This part closes the front of a power supply's case and carries its fan, mains inlet, LED and pull handle. In mm, x runs rearward from the inlet's mounting plane, y left from the case's centre, z up from its underside. The fan (40 square, holes 32 apart) is centred at y 19, z 21, its face at x -4.2 behind a 1 mm gasket squeezed to 0.8; the inlet's body, 19.8 wide and 27.4 high, at y -23.3, z 19.25; the 5 mm LED holder at y -5.3, z 30.4. The handle's legs meet it at x -6, y -6 and, from the side, at x -10.2, y 40.4, both at z 19.25, and share a 100 N pull. Inside, the case's walls stand at y -42.4 and 41.4, its floor at z 0.8 and its cover at z 37.7. The cover is cut away over the fan, from y -1.8 to 39.8, and its left wall has a slot for a hook of the panel, at x 4 to 6, z 26.3 to 33.7. Under the cover a flange of the case, 0.8 thick, reaches from the right wall to y -34.2. The case's holes for 3.5 mm rivets are at x 4.7, z 7 and 31.5 in the right wall, at x 0, z 6.5 and x 5, z 19.25 in the left, and at x -1.2, y -5.8 in the floor; an M3 cover screw stands straight above the last. A latch leaf 17 high passes along the right wall and must stop 5.5 from it. 200,000 are needed a year.

The fan and the inlet need faces 6 mm apart, so one strip of galvanised steel, 1.0 mm thick, is stepped between them and flanged back along both walls for rivets. At this volume it comes from a progressive die and is tumbled.

Left of the fan opening only 3.4 mm of face remains, too little for a handle screw. A lug 8.5 mm wide therefore runs straight forward from the left flange and takes half the pull in tension, at 13 MPa. The other leg is screwed to the face beside the step, which stiffens it. That strip still bends, and needs a pull test.

Four collars, 0.8 mm high, seat the fan and set the gasket's squeeze. The opening is open at the top, and a 5.1 mm web below it ties the two sides. Tabs at top and bottom take a cover screw, in a tapped collar, and a floor rivet. The window at the right wall is the latch's stop.

The part in CadQuery (millimetres):

```python
"""Front panel."""

import cadquery as cq

LENGTH, WIDTH, HEIGHT = 190.5, 86.4, 38.5
SHEET, BEND_R = 0.8, 0.65
PANEL_T, PANEL_R = 1.0, 0.8  # the front panel is thicker, since it carries the handle
RELIEF = 1.0
PLAY = 0.1
SIDE = WIDTH / 2
MID_Z = HEIGHT / 2
INNER, CEILING = SIDE - SHEET, HEIGHT - SHEET
CORNER = BEND_R + SHEET + 0.5  # a relief runs this far past a corner
NOSE_X, STEP_Y = -6.0, -10.7  # the fan's face stands ahead of the inlet's
SEAT_W = 9.0
KERB_Y = INNER - 2 * PLAY
NOSE_SCREW = (-1.2, -5.8)
M3, M3_CLEAR, COLLAR_H = 3.0, 3.4, 1.0  # a tapped collar holds 4 turns, all that the sheet gives
SINK_D, SINK_HOLE, SINK_CONE = 6.0, 4.0, 120  # countersink for thin-head screws
RIVET_HOLE = 3.6
PANEL_RIVETS = [(4.7, 7.0), (4.7, 31.5)]
KERB_RIVETS = [(0.0, 6.5), (5.0, MID_Z)]
FLANGE_X = 12.0
EAR_L = 4.3
HOOK_X, HOOK_Z = 5.0, (27.0, 33.0)
FAN = 40.0
FAN_PITCH = 32.0
FAN_BORE = 38.0
FAN_Y = 19.0
FAN_Z = 21.0
FAN_EAR = 8.5
FAN_WEB, FAN_LAND, FAN_SCREW_HOLE = 4.0, 6.0, 4.5  # how far the web rises into the fan's bore, and the radius of the metal round its screws
ISOLATOR_T, SQUEEZE = 1.0, 0.2  # the fan seats on four collars of the panel
INLET_Y = -23.3
INLET_BODY = (27.4, 19.8, 16.5)
LED_AT, LED_D = (-5.3, 30.4), 5.0
LATCH_W = 17.0
LATCH_WINDOW = 5.5
LUG_X = -14.0
LUG_Y = KERB_Y - SHEET - PANEL_T
LUG_W = 8.5
LUG_SCREW_X = -10.2
LEG_Y = -6.0
ALL = (-250, 250)


def about(centre, size):
    return centre - size / 2, centre + size / 2


def span(x, y, z):
    """A box between two values on each axis."""
    return (
        cq.Workplane("XY")
        .box(x[1] - x[0], y[1] - y[0], z[1] - z[0], centered=False)
        .translate((x[0], y[0], z[0]))
    )


half, corner = PANEL_T / 2, PANEL_R + PANEL_T + 0.5
back = LUG_Y + PANEL_T
far_ears, tab_y = (back - corner, SIDE), about(NOSE_SCREW[1], 6.2)
outer_r = PANEL_R + PANEL_T
ear_x = PANEL_RIVETS[0][0] + EAR_L

# the bent sheet's outline: x, y and the corner's radius
outline = [
    (ear_x, -INNER, 0),
    (0, -INNER, outer_r),
    (0, STEP_Y, PANEL_R),
    (NOSE_X, STEP_Y, outer_r),
    (NOSE_X, back, outer_r),
    (HOOK_X - half, back, PANEL_R),
    (HOOK_X - half, SIDE, 0),
    (HOOK_X + half, SIDE, 0),
    (HOOK_X + half, LUG_Y, outer_r),
    (NOSE_X + PANEL_T, LUG_Y, PANEL_R),
    (NOSE_X + PANEL_T, STEP_Y + PANEL_T, PANEL_R),
    (PANEL_T, STEP_Y + PANEL_T, outer_r),
    (PANEL_T, PANEL_T - INNER, PANEL_R),
    (ear_x, PANEL_T - INNER, 0),
]
panel = (
    cq.Workplane("XY", origin=(0, 0, SHEET + PLAY))
    .polyline([(x, y) for x, y, _ in outline])
    .close()
    .extrude(CEILING - SHEET - 2 * PLAY)
)
for x, y, radius in outline:
    if radius:
        panel = panel.edges(cq.selectors.NearestToPointSelector((x, y, MID_Z))).fillet(radius)

panel = panel.union(span((NOSE_X, NOSE_X + PANEL_T), about(FAN_Y, FAN), (MID_Z, FAN_Z + FAN / 2)))

reliefs = [
    span(ALL, (-SIDE, SEAT_W + 0.5 - SIDE), (CEILING - SHEET - PLAY, HEIGHT)),
    *[span(ALL, (STEP_Y - corner, tab_y[1] + RELIEF), z) for z in ((0, SHEET + corner), (CEILING - corner, HEIGHT))],
    *[span(ALL, (-SIDE, corner - INNER), z) for z in ((0, CORNER), (CEILING - CORNER, HEIGHT))],
    *[span(ALL, far_ears, z) for z in ((0, CORNER), (HOOK_Z[1], HEIGHT))],
    span((HOOK_X - corner, LENGTH), far_ears, (0, HOOK_Z[0])),
    span((NOSE_X, NOSE_X + PANEL_R + PANEL_T), (FAN_Y, SIDE), about(MID_Z, LUG_W + 2 * RELIEF)),
    span(ALL, (-SIDE, LATCH_WINDOW - INNER), about(MID_Z, LATCH_W + 0.6)),
]
for relief in reliefs:
    panel = panel.cut(relief)

# the handle's lug and the tabs for the cover's screw and the floor's rivet
tab_x = NOSE_SCREW[0] + EAR_L
tabs = (
    span((NOSE_X, tab_x), tab_y, (SHEET, CEILING))
    .edges("|Y and <X")
    .fillet(outer_r)
    .cut(
        span((NOSE_X + PANEL_T, tab_x), tab_y, (SHEET + PANEL_T, CEILING - PANEL_T))
        .edges("|Y and <X")
        .fillet(PANEL_R)
    )
)
panel = (
    panel.union(tabs)
    .union(span((LUG_X, 0), (LUG_Y, back), about(MID_Z, LUG_W)))
    .union(span((0, FLANGE_X), (LUG_Y, back), (CORNER, HOOK_Z[0] - RELIEF)))
)
collar = cq.Workplane("XY", origin=(*NOSE_SCREW, CEILING))
panel = panel.union(collar.circle(M3 / 2 + half).extrude(-PANEL_T - COLLAR_H))
panel = panel.cut(collar.circle(M3 / 2).extrude(-PANEL_T - COLLAR_H))

# the fan's opening and its screws
fan = cq.Workplane("YZ", origin=(NOSE_X, FAN_Y, FAN_Z))
opening = (
    fan.circle(FAN_BORE / 2)
    .extrude(PANEL_T)
    # a web under the opening ties the panel's two sides
    .cut(fan.center(0, FAN_WEB / 2 - FAN_BORE / 2).rect(FAN, FAN_WEB).extrude(PANEL_T))
    .cut(fan.rarray(FAN_PITCH, FAN_PITCH, 2, 2).circle(FAN_LAND).extrude(PANEL_T))
    .union(fan.center(0, FAN / 2).rect(FAN - 2 * FAN_EAR, FAN).extrude(PANEL_T))
)
panel = panel.cut(opening)
panel = panel.cut(fan.rarray(FAN_PITCH, FAN_PITCH, 2, 2).circle(FAN_SCREW_HOLE / 2).extrude(PANEL_T))

nose = cq.Workplane("YZ", origin=(NOSE_X, 0, 0))
panel = panel.cut(nose.pushPoints([LED_AT]).circle(LED_D / 2).extrude(PANEL_T))
panel = panel.cut(nose.pushPoints([(LEG_Y, MID_Z)]).circle(M3_CLEAR / 2).extrude(PANEL_T))

panel = panel.union(
    cq.Workplane("YZ", origin=(NOSE_X + PANEL_T, FAN_Y, FAN_Z))
    .rarray(FAN_PITCH, FAN_PITCH, 2, 2)
    .circle((FAN_SCREW_HOLE + PANEL_T) / 2)
    .extrude(ISOLATOR_T - SQUEEZE)
    .cut(
        cq.Workplane("YZ", origin=(NOSE_X + PANEL_T, FAN_Y, FAN_Z))
        .rarray(FAN_PITCH, FAN_PITCH, 2, 2)
        .circle(FAN_SCREW_HOLE / 2)
        .extrude(ISOLATOR_T - SQUEEZE)
    )
)

inlet = (
    cq.Workplane("YZ", origin=(0, INLET_Y, MID_Z))
    .rect(INLET_BODY[1] + 2 * PLAY, INLET_BODY[0] + 2 * PLAY)
    .extrude(PANEL_T)
    .edges("|X")
    .fillet(1)
)
panel = panel.cut(inlet)

# rivet holes
panel = (
    panel.cut(
        cq.Workplane("XZ", origin=(0, -INNER, 0)).pushPoints(PANEL_RIVETS).circle(RIVET_HOLE / 2).extrude(-PANEL_T)
    )
    .cut(cq.Workplane("XZ", origin=(0, back, 0)).pushPoints(KERB_RIVETS).circle(RIVET_HOLE / 2).extrude(PANEL_T))
    .cut(cq.Workplane("XY", origin=(*NOSE_SCREW, SHEET)).circle(RIVET_HOLE / 2).extrude(PANEL_T))
)

panel = panel.copyWorkplane(cq.Workplane("ZX", origin=(LUG_SCREW_X, back, MID_Z))).cskHole(
    SINK_HOLE, SINK_D, SINK_CONE
)

result = panel
```
